Turning this ring by hand opens and closes a small three-jaw chuck on a milling machine. Heights count from the chuck's back.

- It turns on a 24.98 mm hub, between stops at 4.9 and 13.05 mm.
- It moves three jaws, 120 degrees apart, by 4 mm a turn; anticlockwise, seen from the jaws, closes them.
- The jaws have oval teeth, 2 mm thick and 4 mm apart, that reach from 17.8 mm down to 15.7 mm.
- Above the ring there is room between radii 15.4 and 29.6 mm, up to 17.8 mm.
- Each jaw must press with 500 N and stay tight when the hand lets go.
- Oily fingers set it; loose bars, 4.9 mm thick and 80 mm long, are at hand for tightening.
- The chuck body above it is 65 mm across.
- It works among chips and coolant, and 1,500 are made a year.

One flat spiral moves all three jaws equally. The ring is turned from 42CrMo4, and the spiral is milled and then nitrided against wear from the jaws' teeth.

The ridge makes 2.75 turns at 4 mm pitch, from 17 to 28 mm radius. It is 1.8 mm wide, so the gap is 2.2 mm: enough for the 2 mm teeth and for a 2 mm cutter. Its steepest slope is 4 / (2π × 17) = 0.037. That is well below a friction of 0.1, so the jaws cannot turn it back.

With that friction, full grip takes about 3 × 500 N × 0.13 × 22.5 mm = 4.4 N m. This is too much for oily fingers, so the 65 mm rim has three 5 mm holes, 10 mm deep, for the bars. A diamond knurl, 0.4 mm deep, serves for quick setting.

The ring is 8 mm thick, which leaves 0.15 mm of end play on the hub and 1.5 mm of steel on either side of the bar holes.

CAD program (CadQuery, mm):

```python
"""Scroll."""

import math
import cadquery as cq

EDGE = 0.5  # broken edges
KNURL_COUNT, KNURL_DEPTH, KNURL_ANGLE = 100, 0.4, 30
CHUCK_D = 65
SCROLL_Z = 5
SCROLL_T = 8
BAR_D = 5
BAR_DEPTH = 10
SCROLL_TOP = SCROLL_Z + SCROLL_T
JOURNAL_D = 25
LAND_R, LAND_Z, RIDGE_Z = (15.8, 29.2), 15.3, 17.5
SCROLL_PITCH, RIDGE_W, RIDGE_R, RIDGE_TURN, ARC = 4, 1.8, 17, 990, 30  # the spiral, in arcs of 30 degrees
JAW_ANGLES = 0, 120, 240


def polar(r, angle):
    return cq.Vector(r * math.cos(math.radians(angle)), r * math.sin(math.radians(angle)))


def blind_hole(r, angle, z, d, depth):
    """A drilled hole with its point, into a cylinder about z."""
    return (
        cq.Workplane("XY", origin=(0, 0, z))
        .polyline([(r + 2, 0), (r - depth - 0.3 * d, 0), (r - depth, d / 2), (r + 2, d / 2)])
        .close()
        .revolve(360, (0, 0, 0), (1, 0, 0))
        .rotate((0, 0, 0), (0, 0, 1), angle)
    )


def knurl(part, d, z0, z1):
    """V-grooves of both hands in a rim of that diameter; they cross at its middle."""
    for hand in -1, 1:
        groove = (
            cq.Workplane("XY")
            .box(2 * KNURL_DEPTH, 2 * KNURL_DEPTH, 1.5 * (z1 - z0), centered=(False, False, True))
            .rotate((0, 0, 0), (0, 0, 1), -45)
            .rotate((0, 0, 0), (1, 0, 0), hand * KNURL_ANGLE)
            .translate((0, 0, (z0 + z1) / 2))
            .val()
        )
        grooves = (
            cq.Workplane("XY")
            .polarArray(d / 2 - KNURL_DEPTH, 0, 360, KNURL_COUNT)
            .eachpoint(lambda loc: groove.moved(loc), useLocalCoordinates=True)
        )
        part = part.cut(grooves)
    return part


def spiral(angle, offset=0):
    """The point of the ridge's middle line, or of a line beside it, at that angle."""
    k = angle // ARC
    side = SCROLL_PITCH * ARC / 360
    centre = polar(side / (2 * math.sin(math.radians(ARC / 2))), (k + 0.5) * ARC + 90)
    r = RIDGE_R + (k + 0.5) * side + offset
    return centre + polar(r, angle)


scroll = (
    cq.Workplane("XY", origin=(0, 0, SCROLL_Z))
    .circle(CHUCK_D / 2)
    .extrude(SCROLL_T)
    .edges("%CIRCLE")
    .chamfer(EDGE)
    .faces(">Z")
    .workplane(origin=(0, 0, SCROLL_TOP))
    .hole(JOURNAL_D)
    .faces(">Z")
    .edges(cq.selectors.RadiusNthSelector(0))
    .chamfer(EDGE)
)
land = (
    cq.Workplane("XY", origin=(0, 0, SCROLL_TOP))
    .circle(LAND_R[1])
    .circle(LAND_R[0])
    .extrude(LAND_Z - SCROLL_TOP)
)
scroll = scroll.union(land)

# out along the ridge's outer side, round its end, and back along the inner side
half = RIDGE_W / 2
start = spiral(0, half)
ridge = cq.Workplane("XY", origin=(0, 0, LAND_Z)).moveTo(start.x, start.y)
for angle in range(0, RIDGE_TURN, ARC):
    ridge = ridge.threePointArc(spiral(angle + ARC / 2, half), spiral(angle + ARC, half))
ridge = ridge.threePointArc(spiral(RIDGE_TURN) + polar(half, RIDGE_TURN + 90), spiral(RIDGE_TURN, -half))
for angle in range(RIDGE_TURN, 0, -ARC):
    ridge = ridge.threePointArc(spiral(angle - ARC / 2, -half), spiral(angle - ARC, -half))
ridge = ridge.threePointArc(spiral(0) + polar(half, -90), start).close().extrude(RIDGE_Z - LAND_Z)
scroll = scroll.union(ridge)

for angle in JAW_ANGLES:
    scroll = scroll.cut(blind_hole(CHUCK_D / 2, angle, SCROLL_Z + SCROLL_T / 2, BAR_D, BAR_DEPTH))

result = knurl(scroll, CHUCK_D, SCROLL_Z, SCROLL_TOP)
```
